Background: a toy robot holds a toy gun in its fist. The gun is made of two halves that share one outline, and this is the half that receives the other.

Datum: the joint plane; Y runs along the gun from its butt, X across toward the grip.

1. The other half has three round pegs, 2.6 mm across and 3.3 mm long, at X/Y 0/14, −8/62 and 4/100.
2. The fist has a round hole, 31 mm deep, whose sprung fingers close to 10.6 mm. They must clamp an 11 mm grip that stands out along X at Y 24.
3. The barrel's axis is at X 3.
4. The whole gun weighs at most 35 g.
5. Nothing may be fired from it, and the halves must not come apart in a child's hands.
6. No visible fasteners.
7. 60,000 a year.

The mass limit makes it a shell: ABS with 2 mm walls, and a grip and barrel that are hollow too. The finished gun is to be weighed against 35 g.

The joint plane runs through the axes of grip and barrel, so each is a half-round that draws straight from the mould. The grip is 11 mm across and ends at X 30. About 21 mm of it stands clear of the stock for the fingers to clamp, and its end is bevelled to lead in.

The halves are cemented, which leaves no screws to see or lose. Three 5 mm bosses have 2.7 mm sockets. They guide the pegs closely over the first 3 mm and leave 0.1 mm on the diameter for cement. The sockets are 1 mm deeper than the pegs, so the rims close first.

The muzzle is only an 11.6 mm bore, with no mechanism behind it. Shallow vents and a side pod give the flat stock relief.

CAD program (CadQuery, mm):

```python
"""Gun with sockets."""

import math
import cadquery as cq

WALL = 2.0
DRAFT = 1.0  # degrees, on walls
CORE_DRAFT = 0.6  # degrees, on ribs, bosses and bores
DEEP = 80  # beyond every shell
BOSS_D = 5.0
SPIGOT = 1.0
PEG_D, PEG_LONG, BOND = 2.6, 3.3, 0.1  # the other half's pegs, which are cemented into this one, and the room for the cement
GRIP_D = 11
GUN_PEGS, GUN_GRIP_Y, GUN_LONG = [(0, 14), (-8, 62), (4, 100)], 24, 148


def slope(degrees):
    return math.tan(math.radians(degrees))


def oblong(x0, x1, y0, y1):
    return ((x0, y0), (x1, y0), (x1, y1), (x0, y1))


def inset(points, by):
    """The outline with each side moved in by that much."""
    way = math.copysign(1, sum(a[0] * b[1] - b[0] * a[1] for a, b in zip(points, (*points[1:], points[0]))))
    moved = []
    for before, here, after in zip((points[-1], *points), points, (*points[1:], points[0])):
        n, m = (cq.Vector(a[1] - b[1], b[0] - a[0], 0).normalized() * way for a, b in ((before, here), (here, after)))
        corner = cq.Vector(*here, 0) + (n + m) * (by / (1 + n.dot(m)))
        moved.append((corner.x, corner.y))
    return tuple(moved)


def prism(points, z0, z1, draft):
    """The outline at z0, drawn to z1; it narrows by the draft, or widens by a negative one."""
    low = [(x, y, z0) for x, y in points]
    high = [(x, y, z1) for x, y in inset(points, (z1 - z0) * slope(draft))]
    sides = [(low[k - 1], low[k], high[k], high[k - 1]) for k in range(len(low))]
    faces = [cq.Face.makeFromWires(cq.Wire.makePolygon(corners, close=True)) for corners in (low, high, *sides)]
    return cq.Workplane(obj=cq.Solid.makeSolid(cq.Shell.makeShell(faces)))


def column(outline, z0, z1, draft):
    """A prism with draft, which has its outline halfway up."""
    return prism(inset(outline, -(z1 - z0) / 2 * slope(draft)), z0, z1, draft)


def curve_through(rows, count=240):
    """Fine rows on curves that pass through the given ones and never overshoot them."""
    steps = [math.hypot(b[0] - a[0], max(abs(v - u) for u, v in zip(a[1:4], b[1:4]))) for a, b in zip(rows, rows[1:])]
    rates = [[(v - u) / h for u, v in zip(a, b)] for a, b, h in zip(rows, rows[1:], steps)]
    slopes = [rates[0], *([2 * p * q / (p + q) if p * q > 0 else 0 for p, q in zip(a, b)] for a, b in zip(rates, rates[1:])), rates[-1]]
    starts, fine = [0], []
    for h in steps:
        starts.append(starts[-1] + h)
    for i in range(count + 1):
        s = starts[-1] * i / count
        k = max(j for j in range(len(steps)) if starts[j] <= s)
        t, h = (s - starts[k]) / steps[k], steps[k]
        fine.append([(1 + 2 * t) * (1 - t) ** 2 * a + t * (1 - t) ** 2 * h * p + t * t * (3 - 2 * t) * b + t * t * (t - 1) * h * q
                     for a, b, p, q in zip(rows[k], rows[k + 1], slopes[k], slopes[k + 1])])
    return fine


def lofted(rows, wall=0.0, sections=25):
    """A smooth half body along Y through rows (y, x0, x1, height, fullness); fullness 0.55 is an ellipse, 1 nearly square."""
    fine = curve_through(rows)
    if wall:  # the outlines move square to themselves
        first, last = fine[0][0], fine[-1][0]
        outer, fine = fine, []
        for row in outer:
            y = first + wall + (row[0] - first) * (1 - 2 * wall / (last - first))
            near = [(r, math.sqrt(max(wall**2 - (r[0] - y) ** 2, 0))) for r in outer if abs(r[0] - y) <= wall + 1e-6]
            fine.append([y, max(r[1] + w for r, w in near), min(r[2] - w for r, w in near), min(r[3] - w for r, w in near), row[4]])
    wires, foot = [], -0.5 if wall else 0
    for k in range(sections):
        y, x0, x1, high, full = fine[k * (len(fine) - 1) // (sections - 1)]
        lean, rise = slope(1.5) * (1 - 2 * k / (sections - 1)), 3 * full * (high - foot)
        points = [cq.Vector(x0, y, foot), cq.Vector((x0 + x1) / 2, y + lean * (high - foot), high), cq.Vector(x1, y, foot)]
        ways = [cq.Vector(slope(2), lean, 1) * rise, cq.Vector(1.5 * full * (x1 - x0), 0, 0), cq.Vector(slope(2), -lean, -1) * rise]
        arch = cq.Edge.makeSpline(points, tangents=ways, parameters=[0.0, 1.0, 2.0], scale=False)
        wires.append(cq.Wire.assembleEdges([arch, cq.Edge.makeLine(points[2], points[0])]))
    return cq.Workplane(obj=cq.Solid.makeLoft(wires))


def faceted(outline, crown, wall=0.0):
    """A half body of flat facets: the outline with draft, roofed by the planes that the crown's points (x, y, height) span."""
    points, roofs = [cq.Vector(*p) for p in crown], []
    for i, a in enumerate(points):
        for j, b in enumerate(points[:i]):
            for c in points[:j]:
                normal = (b - a).cross(c - a)
                if abs(normal.z) > 0.02 * normal.Length > 0:
                    normal = normal.normalized() * math.copysign(1, normal.z)
                    if all((p - a).dot(normal) < 1e-6 for p in points) and all((normal - n).Length > 1e-6 for _, n in roofs):
                        roofs.append((a - normal * wall, normal))
    body = prism(inset(outline, wall), -0.5 if wall else 0, max(p.z for p in points) + 3, DRAFT)
    for origin, normal in roofs:
        body = body.cut(cq.Workplane(cq.Plane(origin, normal=normal)).rect(500, 500).extrude(100))
    return body


GUN_OUTLINE = ((-4, 0), (6, 0), (10, 30), (13, 66), (12, 112), (4, 124), (-9, 122), (-14, 106), (-20, 82), (-19, 62), (-9, 28))
GUN_CROWN = ((-2, 2, 6), (4, 2, 6), (-10, 62, 12), (4, 62, 12), (-8, 106, 12), (3, 106, 12),
             (-20, 82, 7), (-19, 62, 7), (13, 66, 8), (12, 112, 8), (-9, 122, 7), (4, 124, 7))
GUN_POD = ((66, 6, 15, 5, 0.6), (74, 4, 19, 8, 0.6), (100, 4, 20, 8.5, 0.6), (112, 4, 19, 8, 0.6), (117, 6, 15, 5, 0.6))
GUN_VENTS = [((-9, y), (1, y + 2), (1, y + 7), (-9, y + 5)) for y in (64, 73, 82)] + [((-8, 96), (-2, 98), (-2, 114), (-8, 112)), oblong(-1.5, 2.5, 3, 10)]

lean = slope(2)  # coned shoulders, so that barrel and bores draw square to their axes
barrel_plane = cq.Workplane("XY", origin=(3, 0, 0))
grip_plane = cq.Workplane("XY", origin=(0, GUN_GRIP_Y, 0))

# barrel and grip, the halves above the parting
barrel = (
    barrel_plane
    .polyline([(0, 110), (1, 110), (7.5, 110 + 7.5 * lean), (7.5, GUN_LONG - 8), (8.5, GUN_LONG - 8 + lean),
               (8.5, GUN_LONG - 8.5 * lean), (1, GUN_LONG), (0, GUN_LONG)])
    .close()
    .revolve(180, (0, 1, 0), (0, 0, 0))
)
grip = (
    grip_plane
    .polyline([(3, 0), (3, GRIP_D / 2), (29.2, GRIP_D / 2), (29.9, GRIP_D / 2 - 0.7), (30, 1), (30, 0)])
    .close()
    .revolve(180, (0, 0, 0), (1, 0, 0))
)
gun = faceted(GUN_OUTLINE, GUN_CROWN).union(lofted(GUN_POD)).union(barrel).union(grip)

# vents, 0.7 deep
vent_floor = faceted(GUN_OUTLINE, GUN_CROWN, 0.7)
vent_top = max(z for _, _, z in GUN_CROWN) + 3.5
for outline in GUN_VENTS:
    gun = gun.cut(column(outline, -0.2, vent_top, -CORE_DRAFT).cut(vent_floor))

# the hollow, less the bosses that stand in it
hollow = faceted(GUN_OUTLINE, GUN_CROWN, WALL).union(lofted(GUN_POD, WALL))
boss_long = DEEP + SPIGOT
for x, y in GUN_PEGS:
    boss = cq.Solid.makeCone(BOSS_D / 2, BOSS_D / 2 + boss_long * slope(CORE_DRAFT), boss_long, cq.Vector(x, y, -SPIGOT), cq.Vector(0, 0, 1))
    hollow = hollow.cut(cq.Workplane(obj=boss))
gun = gun.cut(hollow)

# bores of barrel and grip
bore_r, bore_end = 11.6 / 2, GUN_LONG + 1
barrel_bore = (
    barrel_plane
    .polyline([(0, 104), (1, 104), (bore_r, 104 + bore_r * lean), (bore_r, bore_end - bore_r * lean), (1, bore_end), (0, bore_end)])
    .close()
    .revolve(360, (0, 0, 0), (0, 1, 0))
)
grip_r, grip_end = GRIP_D / 2 - WALL, 30 - WALL
grip_bore = (
    grip_plane
    .polyline([(1, 0), (1, 1), (1 + grip_r * lean, grip_r), (grip_end - grip_r * lean, grip_r), (grip_end, 1), (grip_end, 0)])
    .close()
    .revolve(360, (0, 0, 0), (1, 0, 0))
)
gun = gun.cut(barrel_bore).cut(grip_bore)

# sockets: they guide on their first PEG_LONG - 0.3, and have draft beyond
r, land, deep = (PEG_D + BOND) / 2, PEG_LONG - 0.3, PEG_LONG + 1
socket = (
    cq.Workplane("XZ")
    .polyline([(0, -1), (r, -1), (r, land), (r - (deep - land) * slope(DRAFT), deep), (0, deep)])
    .close()
    .revolve(360, (0, 0, 0), (0, 1, 0))
)
for x, y in GUN_PEGS:
    gun = gun.cut(socket.translate((x, y, 0)))

result = gun.mirror("XY")
```
